Springs close a travel motor's parking brake and oil opens it. This ring-shaped piston does both, round the motor's turning barrel. Depths are from the motor head's flat underside.

- Housing: bore 216 mm, widened to 229 mm from 29 mm depth to a step at 34 mm, then 194 mm to 52 mm, then 184 mm. Oil enters at the first step, at up to 343 bar, and must lift the piston by 12 bar.
- Brake pack: top plate at 54 mm depth, 163 to 182 mm across. Lift 1.5 mm; wear lets the piston sink 4 mm.
- Barrel: 142 mm across; from 55 mm depth its teeth are 160 mm.
- Springs: twelve, 17 mm across, 37 mm long when clamping, 610 N each, 58 N/mm. They stand on the head, which has hollows at 90° and 270° from a dowel, each reaching 34° to both sides, and a 16 mm drain hole at 180°, 78 mm from the axis.
- Dowel: 8 mm, standing 12 mm out of the head, 98 mm from the axis.
- Hydraulic oil, -20 to 90 °C, in the motor's case at up to 3 bar; 3,000 a year.

Oil acts on the ring between the two bores: π x (108² - 97²) = 7,080 mm². Fully lifted, the springs press with 12 x (610 + 1.5 x 58) = 8.4 kN, so 11.8 bar above the case's pressure holds the brake fully open, seal friction aside. At 12 bar that leaves only 0.1 kN for the friction of two large O-rings, so the last of the lift comes above 12 bar. The pack is free sooner: the clamping springs press with 12 x 610 N = 7.3 kN, or 10.3 bar, which leaves 1.2 kN for friction at 12 bar. Both sums hold for a case without pressure. At 3 bar the case's oil presses the piston back with 2.1 kN, and 12 bar does not free the pack. The case's drain line must therefore run straight to the tank and keep the case under 0.5 bar while the brake opens, which leaves 0.8 kN for friction. The first brakes must show, cold and warm, that the seals take less. At 343 bar the ring pushes the piston against the head with 243 kN, which calls for a solid body: ductile iron, sand cast and machined.

- Each diameter has a groove for an O-ring and a backup ring, with the backup on the side away from the oil.
- A 6 mm high nose, 163 to 182 mm across, presses the pack. With new linings it leaves 4 mm under both steps for wear, and its bore clears the barrel's teeth as it sinks.
- The springs stand in pockets 35.5 mm deep, so most of their length lies inside the piston. They form two groups of six, centred at 0° and 180°, clear of the head's hollows, each with a gap in its middle for the dowel or the drain hole.
- An 8.5 mm hole on the dowel stops the piston turning, which would carry the springs over those hollows.

CAD program (FreeCAD, mm):

```python
"""Brake piston, drawn clamping on new linings. z points toward the motor head, whose flat underside lies at z = -20; the dowel is on +x."""

from math import cos, radians, sin
import FreeCAD as App
import Part
from FreeCAD import Vector

DOWN = Vector(0, 0, -1)
GROOVE_W = 4
GROOVE_D = 2.35
BARREL_R = 71
BRAKE_R, BRAKE_STEP_R, BRAKE_STEP, BRAKE_LIFT, BRAKE_WEAR, BRAKE_SPRING_R = 108, 97, -54, 1.5, 4, 84  # BRAKE_WEAR: the travel that a new pack leaves the piston
BRAKE_SPRINGS = [middle + a for middle in (0, 180) for a in (-45, -30, -15, 15, 30, 45)]
PACK_TOP = -74
DISC_R = 91
PLATE_BORE_R = 81.5
HEAD_PILOT = -20
HEAD_DOWEL_D = 8
HEAD_DOWEL_L = 24
PISTON_DOWEL_R = 98
BRAKE_SPRING_OUTER, BRAKE_SPRING_FITTED = 17, 37
CHAMFER = 1


def polar(r, angle, z=0):
    return Vector(r * cos(radians(angle)), r * sin(radians(angle)), z)


def ring(r0, r1, z0, z1):
    base, height = Vector(0, 0, min(z0, z1)), abs(z1 - z0)
    return Part.makeCylinder(r1, height, base).cut(Part.makeCylinder(r0, height, base))


BRAKE_TOP, BRAKE_SEALS, BACKUP_W = HEAD_PILOT - BRAKE_LIFT, ((BRAKE_R, -38, 1), (BRAKE_STEP_R, -61, -1)), 1.5  # bore, height, side of the backup ring
BRAKE_LAND = BRAKE_TOP - 9

big, small, bore, step, shoulder = BRAKE_R - 0.04, BRAKE_STEP_R - 0.04, BARREL_R + 1.5, BRAKE_STEP + BRAKE_WEAR, PACK_TOP + 2 + BRAKE_WEAR

# Half section to revolve about z
corners = [
    (bore, BRAKE_TOP),
    (big - 2, BRAKE_TOP),
    (big - 2, BRAKE_LAND),
    (big - CHAMFER, BRAKE_LAND),
    (big, BRAKE_LAND - CHAMFER),
    (big, step + CHAMFER),
    (big - CHAMFER, step),
    (small, step),
    (small, shoulder + CHAMFER),
    (small - CHAMFER, shoulder),
    (DISC_R, shoulder),
    (DISC_R, PACK_TOP),
    (PLATE_BORE_R, PACK_TOP),
    (PLATE_BORE_R, shoulder),
    (bore, shoulder),
]
half = Part.Face(Part.makePolygon([Vector(r, 0, z) for r, z in corners + corners[:1]]))
piston = half.revolve(Vector(0, 0, 0), Vector(0, 0, 1), 360)

for r, z, side in BRAKE_SEALS:
    piston = piston.cut(ring(r - GROOVE_D, r, z - side * GROOVE_W / 2, z + side * (GROOVE_W / 2 + BACKUP_W)))

pockets = [Part.makeCylinder((BRAKE_SPRING_OUTER + 1) / 2, BRAKE_SPRING_FITTED - BRAKE_LIFT, polar(BRAKE_SPRING_R, a, BRAKE_TOP), DOWN)
           for a in BRAKE_SPRINGS]
pockets.append(Part.makeCylinder((HEAD_DOWEL_D + 0.5) / 2, HEAD_DOWEL_L / 2 + 1, Vector(PISTON_DOWEL_R, 0, BRAKE_TOP), DOWN))  # the dowel's hole
piston = piston.cut(pockets)

result = piston
Part.show(result)
```
